Background: a pasta roller attachment has two rollers between two side plates. This part closes the top of the frame and forms one lip of the feed slot.

Datum: centre of the plates' outline, x towards the exit, y towards the drive roller.

- The plates are 1.2 mm thick and 142.3 mm apart; tie rods set that distance.
- Each plate has three slots, 4.4 x 1.5 mm: at (-16.9, 13.5) lying at 142°, and at (-13.0, 27.5) and (6.9, 36.8) lying at 25°.
- The drive-end plate is there first. The other is lowered on later, along the rollers.
- Clear the 19.9 mm roller at (1.5, 13.85).
- Stay within x = ±27.5 and below y = 38.6 + 0.466x. Leave the exit side open below y = 33.
- It touches dough, is handled, and is brushed dry.
- 30,000 a year.

The cover is seen, handled and touched by dough, so I choose polished stainless 304. At 0.6 mm it is easily folded, and the plates support it at three places on each end.

One strip makes the lip, the sloping top and a short tail that ends before the exit opening. Bends have a 6.5 mm outer radius. Both long edges are folded back into hems 2.4 mm thick, which leave no sharp edge for hands or dough and stiffen the 142 mm span.

The sheet is 142.1 mm long, 0.2 mm less than the space, so the tie rods and not the cover set the plates' distance.

Tabs 4 mm wide enter the slots. Behind the drive-end plate they are folded flat, which holds the cover while the rest is built. At the other end they stay straight, with 1.2 mm corner radii that lead them into the second plate.

The blank is cut with its tabs, hemmed, formed over a mandrel and polished.

The part in CadQuery (millimetres):

```python
"""Upper cover."""

from math import atan2, cos, degrees, dist, pi, radians, sin, tan
import cadquery as cq

ROLLER_L, END_PLAY = 140, 0.15
SHIELD_T = 1
SPAN = ROLLER_L + 2 * (SHIELD_T + END_PLAY)
PLATE_W, PLATE_H, PLATE_R, SLANT = 58, 73, 12, 25  # both sizes across the flats
PLATE_T = 1.2
COVER_T, COVER_INSET, TAB_W, TAB_L, TAB_R = 0.6, 5.5, 4, 4, 1.2
COVER_R, COVER_L = PLATE_R - COVER_INSET, SPAN - 0.2
HEM_R, HEM_L = 2 * COVER_T, 3  # the long edges are folded back
UPPER_LIP, UPPER_LIP_ANGLE = (-15, 11.3), 142
UPPER_TAIL = 7
X_PLATE = SPAN / 2
X_OUTSIDE = X_PLATE + PLATE_T


def polar(radius, angle, about=(0, 0)):
    return about[0] + radius * cos(radians(angle)), about[1] + radius * sin(radians(angle))


def corners(inset):
    """Corners of the plate's outline, clockwise from the bottom of the feed side."""
    w = PLATE_W / 2 - inset
    h, rise = (PLATE_H / 2 - inset) / cos(radians(SLANT)), w * tan(radians(SLANT))
    return [(-w, -h - rise), (-w, h - rise), (w, h + rise), (w, rise - h)]


def meet(a, angle_a, b, angle_b):
    """Where two lines cross, each given by a point and an angle."""
    along = ((b[0] - a[0]) * sin(radians(angle_b)) - (b[1] - a[1]) * cos(radians(angle_b))) / sin(radians(angle_b - angle_a))
    return polar(along, angle_a, a)


_D, _A, _B, _C = corners(COVER_INSET)
_CREST = polar(COVER_R * (tan(radians(45 + SLANT / 2)) - tan(radians(SLANT))), 180 + SLANT, _B)
UPPER_PATH = [UPPER_LIP, meet(UPPER_LIP, UPPER_LIP_ANGLE, _A, SLANT), _CREST, polar(UPPER_TAIL, -SLANT, _CREST)]
UPPER_TABS = [(0, 2.8), (1, 16), (1, 38)]  # leg of the path, distance along it


def heading(a, b):
    return degrees(atan2(b[1] - a[1], b[0] - a[0]))


def band(path, radius, t, length):
    """Sheet that lies on the right of a path with rounded corners, all of them right turns."""
    headings = [heading(a, b) for a, b in zip(path, path[1:])]
    bends = []
    for corner, a, b in zip(path[1:], headings, headings[1:]):
        middle = (a + b) / 2
        centre = polar(radius / cos(radians((a - b) / 2)), middle - 90, corner)
        bends.append((centre, (a + 90, middle + 90, b + 90)))

    section = cq.Workplane("XY", origin=(0, 0, -length / 2)).moveTo(*path[0])
    for centre, angles in bends:
        start, middle, end = [polar(radius, angle, centre) for angle in angles]
        section = section.lineTo(*start).threePointArc(middle, end)
    section = section.lineTo(*path[-1]).lineTo(*polar(t, headings[-1] - 90, path[-1]))
    for centre, angles in reversed(bends):
        end, middle, start = [polar(radius - t, angle, centre) for angle in angles]
        section = section.lineTo(*start).threePointArc(middle, end)
    return section.lineTo(*polar(t, headings[0] - 90, path[0])).close().extrude(length)


def tab_place(path, leg, along, aside):
    a, b = path[leg], path[leg + 1]
    return cq.Location((a[0], a[1], 0), (0, 0, 1), heading(a, b)) * cq.Location((along, aside, 0))


def tab_strip(w, t):
    """A tab for each plate, with round corners that lead it in; the one behind the drive plate is folded flat."""
    tip = X_PLATE + TAB_L
    back = -X_OUTSIDE - t
    fold = TAB_L - PLATE_T + t * (3 - 0.75 * pi)
    return (
        cq.Workplane("YZ", origin=(-w / 2, 0, 0))
        .moveTo(t / 2, tip)
        .lineTo(t / 2, back + 2 * t)
        .tangentArcPoint((-2 * t, -2 * t))
        .lineTo(t / 2 - fold, back)
        .lineTo(t / 2 - fold, back + t)
        .lineTo(-1.5 * t, back + t)
        .tangentArcPoint((t, t))
        .lineTo(-t / 2, tip)
        .close()
        .extrude(w)
        .faces(">Z").edges("|Y").fillet(TAB_R)
        .faces("<Y").edges("|Z").fillet(TAB_R)
    )


def hem(t, length):
    return (
        cq.Workplane("XY", origin=(0, 0, -length / 2))
        .moveTo(0, 0)
        .threePointArc((HEM_R, -HEM_R), (0, -2 * HEM_R))
        .lineTo(-HEM_L, -2 * HEM_R)
        .lineTo(-HEM_L, t - 2 * HEM_R)
        .lineTo(0, t - 2 * HEM_R)
        .threePointArc((HEM_R - t, -HEM_R), (0, -t))
        .close()
        .extrude(length)
    )


def folded(path, radius, t, length, tabs, tab_w):
    """Sheet along a path, with its tabs and a hem at each end of the path."""
    part = band(path, radius, t, length)
    strip = tab_strip(tab_w, t).val()
    for leg, along in tabs:
        part = part.union(cq.Workplane(obj=strip.moved(tab_place(path, leg, along, -t / 2))))

    edge = hem(t, length).val()
    tail = tab_place(path, len(path) - 2, dist(*path[-2:]), 0)
    lip = tab_place(path, 0, 0, 0) * cq.Location((0, 0, 0), (0, 1, 0), 180)
    for place in (tail, lip):
        part = part.union(cq.Workplane(obj=edge.moved(place)))
    return part


result = folded(UPPER_PATH, COVER_R, COVER_T, COVER_L, UPPER_TABS, TAB_W)
```
